Behind the strip of front frame between a range's oven and broiler openings, a felt blanket 520 mm wide, 90 mm high and 12 mm thick keeps burner heat from the frame. A part is needed to hold this blanket against the frame's rear face, from 262 to 352 mm above the floor, and to carry the front end of the gas burner. The burner's support has a flat foot 40 mm wide, on the centre line just behind the felt, from 287 to 317 mm high; it brings about 5 N. The frame offers 4.5 mm holes 274 mm either side of centre, 298 mm high, reached from the front. The cavity walls are 290 mm from centre and the oven floor is 372 mm high; its front lip hangs down to 356 mm, just above the felt. The part enters through an opening 580 × 125 mm. Flames begin about 100 mm behind it, and fat spatters it. Yearly need: 20,000.

I make a shallow open box from 0.6 mm steel. Its web lies 12 mm behind the frame, so the felt fills the space without being crushed, and walls on all four sides keep it from slipping. These walls also stiffen the thin web where the burner's support is spot welded to it. The load is small, so thicker sheet would add only weight.

At each end a 24 mm foot turns outward onto the frame. It has a 3.2 mm pilot hole drawn into a 1.5 mm collar, which gives a tapping screw a full turn of thread. The screws go in from the front, where there is room for a driver.

The box is 568 mm wide and about 91 mm high, so it passes the 580 × 125 mm opening and clears the cavity walls by 6 mm. It is blanked, pierced and folded, then enamelled after welding, because it faces flame and fat.

The part in OpenSCAD (millimetres):

```openscad
// Front baffle. x = 0 on the centre line, z = 0 on the floor; y runs to the rear, and the frame's rear face is at y = 49.

$fn = 96;

THIN = 0.6;
FRAME_T = 1.0;
NOTCH = 2;
PILOT = 3.2;
COLLAR = 0.9; // pilot holes in thin stampings are drawn so high
FRAME_Y = 48;
OVEN_Y = FRAME_Y + FRAME_T;
FELT = 12;
BAFFLE_HALF = 260;
BAFFLE_Z = [262, 352];
SIDES = [1, -1];
TAPPING = [for (s = SIDES) [s * (BAFFLE_HALF + 14), 298]]; // where the tapping screws bear

// Points of a quarter circle about c, from angle a to angle b
function arc(c, r, a, b) =
    let (n = $fn / 4)
    [for (i = [0 : n]) let (t = a + (b - a) * i / n) c + r * [cos(t), sin(t)]];

// A shallow box with two feet, which holds felt against the wall at y.
module felt_cover(half, y, gap, heights) {
    low = heights[0];
    high = heights[1];
    top = y + gap;
    r = THIN; // inside radius of the bends
    R = r + THIN;

    // front, side wall and foot, drawn for one side
    translate([0, 0, low + NOTCH])
        linear_extrude(high - low - 2 * NOTCH)
            for (m = [0, 1])
                mirror([m, 0])
                    polygon(concat(
                        [[0, top]],
                        arc([half - r, top - r], r, 90, 0),
                        arc([half + R, y + R], R, 180, 270),
                        [[half + 24, y], [half + 24, y + THIN]],
                        arc([half + R, y + R], r, 270, 180),
                        arc([half - r, top - r], R, 0, 90),
                        [[0, top + THIN]]
                    ));

    // front with the upper and lower walls
    rotate([90, 0, 90])
        linear_extrude(2 * (half - NOTCH), center = true)
            polygon(concat(
                [[y + 1, high]],
                arc([top - r, high - r], r, 90, 0),
                arc([top - r, low + r], r, 0, -90),
                [[y + 1, low], [y + 1, low - THIN]],
                arc([top - r, low + r], R, -90, 0),
                arc([top - r, high - r], R, 0, 90),
                [[y + 1, high + THIN]]
            ));
}

// Pilot holes with collars
module collars() {
    for (p = TAPPING)
        translate([p[0], OVEN_Y, p[1]])
            rotate([-90, 0, 0])
                cylinder(d = PILOT + THIN, h = THIN + COLLAR);
}

module holes() {
    for (p = TAPPING)
        translate([p[0], FRAME_Y, p[1]])
            rotate([-90, 0, 0])
                cylinder(d = PILOT, h = 5);
}

difference() {
    union() {
        felt_cover(BAFFLE_HALF, OVEN_Y, FELT, BAFFLE_Z);
        collars();
    }
    holes();
}
```
